Each of a drone's six arms is a carbon tube, 18 mm outside and 16 inside, with a motor on top of its tip. Tightening the motor's screws would crush the tube. Design the insert that prevents this and closes the open end. We need 300 a year.

Take the tube's end face and axis as datum. Two M3 cap screws stand 6.5 and 25.5 mm in from the end. They enter from below through 6.2 mm holes in the tube's underside and leave through 3.2 mm holes in its top. On the tube lies an aluminium saddle, grooved to fit it and 2.5 mm thick at its thinnest, which carries the motor. The motor's underside is 11.5 mm above the axis and has 4 mm of thread, which the screws must not overrun. Stock screws are 16 mm long.

The motor leads leave the tube through a grommet that begins 38.5 mm from the end. The rotor pulls upward with 20 N and its torque peaks at 0.42 N m.

The screws' heads should bear on metal, not on a 1 mm carbon wall. So the heads go inside the tube and bear on a solid aluminium plug, turned from 6061. The tube's top wall is still clamped, but between plug and saddle, which back it on both sides so that it can't cave in.

Its body is 15.9 mm in diameter, which leaves 0.05 mm all round for adhesive. It is 31 mm long: enough to surround the inner screw, and 7.5 mm short of the grommet. A 0.8 mm chamfer leads it into the tube.

Head seats of 6.2 mm are cut from below and end 0.8 mm under the axis. A 16 mm screw then reaches 15.2 mm above the axis, so 3.7 mm of it enters the motor's 4 mm thread. Above each seat stands 8.7 mm of metal. The through holes are 3.4 mm, for some play between plug, tube and motor.

An 18 mm cap, 1.5 mm thick, covers the tube's cut end and stops the plug at the right depth.

CAD program (FreeCAD, mm):

```python
"""End plug. Bonded into the tube; it bears the motor screws' heads, so that they can't crush it.

z = 0 is the tube's end face; z points out of the tube, and y is up. MOTOR_R and TUBE_TO are measured from the drone's centre.
"""

import FreeCAD as App
import Part
from FreeCAD import Vector

MOTOR_R = 450
TUBE_D = 18
TUBE_BORE = 16
TUBE_TO = 466
HEAD_HOLE_D = 6.2
MOTOR_SCREW_CLEAR = 3.4
BASE_PITCH = 19
PLUG_D, PLUG_L, PLUG_SEAT = TUBE_BORE - 0.1, 31, -0.8


def section(profile):
    """The half section of a turned piece, from (diameter, z)."""
    points = [Vector(d / 2, 0, z) for d, z in profile]
    return Part.Face(Part.makePolygon(points + points[:1]))


MOTOR_SCREW_RS = (MOTOR_R - BASE_PITCH / 2, MOTOR_R + BASE_PITCH / 2)
END_PLUG = [(0, -PLUG_L), (PLUG_D - 1.6, -PLUG_L), (PLUG_D, 0.8 - PLUG_L), (PLUG_D, 0), (TUBE_D, 0), (TUBE_D, 1.2), (TUBE_D - 0.6, 1.5), (0, 1.5)]

p = section(END_PLUG).revolve(Vector(0, 0, 0), Vector(0, 0, 1), 360)
for r in MOTOR_SCREW_RS:
    p = p.cut(Part.makeCylinder(MOTOR_SCREW_CLEAR / 2, TUBE_D, Vector(0, TUBE_D / 2, r - TUBE_TO), Vector(0, -1, 0)))
    p = p.cut(Part.makeCylinder(HEAD_HOLE_D / 2, TUBE_D / 2 + PLUG_SEAT, Vector(0, -TUBE_D / 2, r - TUBE_TO), Vector(0, 1, 0)))

result = p
Part.show(result)
```
